Four AA cells power a toy controller, and toy safety rules say they may be reached only with a tool, with the screws staying on the cover. Design that cover; 20,000 a year. Origin: middle of the controller's back face, z inward.
- The cell bay's walls end at z = 1.8. They enclose 54.4 x 60 mm, centred at (0, -9.5), and are 1.4 mm thick.
- The surrounding shell is clear and 1.8 mm thick. The cover should match it and lie flush, with a gap of 0.2 mm all round. The shell's opening is 53 mm wide, so the shell itself covers the bay's side walls.
- Two M2 screws, 10 mm long, heads 4 mm wide and 1.6 mm high, run into threads at (14, 26.1) and (-14, -45.1). A 4 mm clip on each shank, just inside the cover, keeps it captive. There is room for it from z = 3.4.
- The controller hangs on a wall with 6.46 mm holes on a 14 mm grid about the origin. The cover carries its lower half: up to 28 N when pulled off.

The cover is both a lock and half of the controller's mounting. It is clear PC, 1.8 mm thick like the shell, injection moulded in a straight pull.

The plate measures 52.6 x 62.8 mm. It reaches over the bay's end walls and rests on them. The screws lie outside the bay, so the plate grows a round ear at each, on opposite ends and opposite sides. That way they hold it across a diagonal.

At each screw a boss rises to z = 3.4. The head sinks into a 4.8 mm well and seats at z = 2.1, which puts its top 0.5 mm below the surface, clear of the wall behind. The 2.2 mm hole lets the shank slide but stops the clip.

Two hollow pegs at (±14, -28) plug into the wall. Ribs on each give the grip, 11 to 14 N by estimate. Since the cover itself is pegged to the wall, the controller must come off the wall before anyone can open it.

CAD program (build123d, mm):

```python
"""Battery door. Screwed shut with captive screws, as a toy's must be. To change the cells, the controller is pulled off its wall: four pegs, two of them on this door, 44 to 56 N."""

import math
from functools import cache
from build123d import *

P = 14  # pitch of the wall's holes
DRAFT = 0.55
LEAN = math.tan(math.radians(DRAFT))
HOLE_D, SMALL_HOLE_D = 6.46, 4.46  # at the mouth; the draft narrows them toward the middle
PEG_GRIP, PEG_ROOM, PEG_RIB_W, PEG_RAMP = 0.06, 0.3, 1.2, 0.8
PEG_RIB_H = (PEG_GRIP + PEG_ROOM) / 2
PEG_D, SMALL_PEG_D = (hole - PEG_ROOM for hole in (HOLE_D, SMALL_HOLE_D))
TUBE_L = 5.5
TUBE_BORE = 3.6
BOX_WALL = 1.8
DOOR_PEGS = [(s * P, -2 * P) for s in (1, -1)]
CELL_PITCH = 15
BAY_Y = -9.5
BAY_WALL = 1.4
DOOR_W, DOOR_L = 52.6, 4 * CELL_PITCH + 2 * BAY_WALL
DOOR_SCREWS = [(P, BAY_Y + 35.6), (-P, BAY_Y - 35.6)]
DOOR_SCREW_D = 2
DOOR_SEAT = (2.1, 3.4)


def pin(d, z0, z1, angle=DRAFT):
    """A drafted boss or core pin, d across at z0."""
    return turned((0, z0), (d / 2, z0), (d / 2 - abs(z1 - z0) * math.tan(math.radians(angle)), z1), (0, z1))


def turned(*profile):
    """A solid of revolution about Z through (radius, z) points; a third number rounds that corner."""
    with BuildPart() as solid:
        with BuildSketch(Plane.XZ) as section:
            Polygon(*(corner[:2] for corner in profile), align=None)
            for r, z, radius in (corner for corner in profile if len(corner) == 3):
                fillet(section.vertices().sort_by_distance((r, z, 0))[0], radius)
        revolve(axis=Axis.Z)
    return solid.part


def peg_ribs(d, sunk, tip):
    """The two ribs of a peg along +Z, on +X and -X; d is its body at z = 0, and each rib ends in a ramp at tip."""
    r = d / 2 + PEG_RIB_H
    with BuildPart() as ribs:
        add(turned((0, -sunk), (r + sunk * LEAN, -sunk), (r - (tip - PEG_RAMP) * LEAN, tip - PEG_RAMP), (d / 2 - 0.25, tip), (0, tip)))
        Box(P, PEG_RIB_W, P, mode=Mode.INTERSECT)
    return ribs.part


def hollow_peg(d, bore, sunk, length, floor):
    """A peg along +Z, bored down to floor; sunk is how far its foot lies in the wall."""
    r = d / 2
    with BuildPart() as peg:
        add(turned((0, -sunk), (r + sunk * LEAN, -sunk), (r - (length - 0.4) * LEAN, length - 0.4), (r - 0.35, length), (0, length)))
        add(peg_ribs(d, sunk, length - 0.4))
        add(pin(bore, length, floor), mode=Mode.SUBTRACT)
    return peg.part


@cache
def tube_peg():
    """The door's peg, along +Z."""
    return hollow_peg(PEG_D, TUBE_BORE, 0.5, TUBE_L, 0)


def in_pattern(x, y):
    """The place of a hollow peg. Its ribs lie across the line to the pattern's middle, so that the pattern may shrink about it; a peg in the middle locates its row."""
    return Pos(x, y) * Rot(0, 0, math.degrees(math.atan2(y, x)) + 90 if x or y else 0)


def door_outline(gap):
    with BuildSketch() as outline:
        with Locations((0, BAY_Y)):
            RectangleRounded(DOOR_W + 2 * gap, DOOR_L + 2 * gap, 1.5)
        for x, y in DOOR_SCREWS:
            with Locations((x, y - math.copysign(3, y))):
                SlotCenterToCenter(6, 7.6 + 2 * gap, rotation=90)
    return outline.sketch


seat, top = DOOR_SEAT
with BuildPart() as part:
    extrude(door_outline(0), amount=BOX_WALL)
    with Locations(*DOOR_SCREWS):
        add(pin(7.2, BOX_WALL, top))
        add([pin(4.8, 0, seat), pin(DOOR_SCREW_D + 0.2, seat, top, 0)], mode=Mode.SUBTRACT)
    with Locations(*[in_pattern(*at) * Rot(180, 0, 0) for at in DOOR_PEGS]):
        add(tube_peg())

result = part.part
```
